Needed: the link between a scrubber's trailing arm and its squeegee beam. It must let the beam go when the beam snags during forward travel, and refit without tools.

Datum: level with the beam's flat top, under the middle of the roll pivot; x forward.
- Between the knobs the beam lies behind the pivot: its curved front edge is at x −68 in the middle and x −50 at the knobs. Beyond y ±306 it sweeps forward past the pivot.
- Two pivot lugs, each 34 mm wide, are permanently fixed on top, at x −30 to −25 and 25 to 30.
- Beam: two hand knobs with M8 studs at x −77, y ±160.
- Suction flange on the beam: 46 mm long, 84 mm wide, centred at x −99.
- The arm's two side plates, y 20 to 30 on each side, have lower edges 6 mm above the beam. They must stop the beam's roll at 2°.
- Raised, up to 170 N hang from the knobs.
- Water and grit.
- 200 a year.

Breaking away is the main function. A beam that snags stays behind, so its studs must leave toward the rear. Two 9 mm slots, open at the rear edge, hold the M8 studs by clamping alone.

The roll stop fixes the thickness. At 2° a point 30 mm off centre rises 1 mm, so the top face must lie 5 mm above the beam. A 5 mm S235 plate does that without further parts, and the lugs weld to it.

In outline it is a swept wing, laser cut: 80 mm wide at the front, where the lugs sit, and 368 mm across the knobs. The rear edge steps forward in the middle and passes the suction flange with 6 mm to spare.

Hanging, each knob carries 85 N at 143 mm from the lug. On 108 mm of width that is about 27 MPa. Corners are rounded by 8 mm, and the welded foot is powder coated.

CAD program (CadQuery, mm):

```python
"""Arm foot. z is 0 on the beam's top; x is 0 at 270 ahead of the roll pivot, so the brief's datum is at x = ROLL_X."""

import cadquery as cq

FOOT_T = 5
ROLL_X = -270
KNOB_XY = (-347, 160)

x, y = KNOB_XY
half = [(ROLL_X + 38, 40), (x + 22, y + 24), (x - 16, y + 24), (x - 16, y - 40), (-340, 50)]
foot = (
    cq.Workplane("XY")
    .polyline(half + [(u, -v) for u, v in half[::-1]])
    .close()
    .extrude(FOOT_T)
    .edges("|Z")
    .fillet(8)
)

# open slots: the beam breaks away when it snags
slots = (
    cq.Workplane("XY")
    .pushPoints([(x - 15.5, -y), (x - 15.5, y)])
    .rect(40, 9)
    .extrude(FOOT_T)
    .edges("|Z")
    .fillet(4.4)
)

result = foot.cut(slots)
```
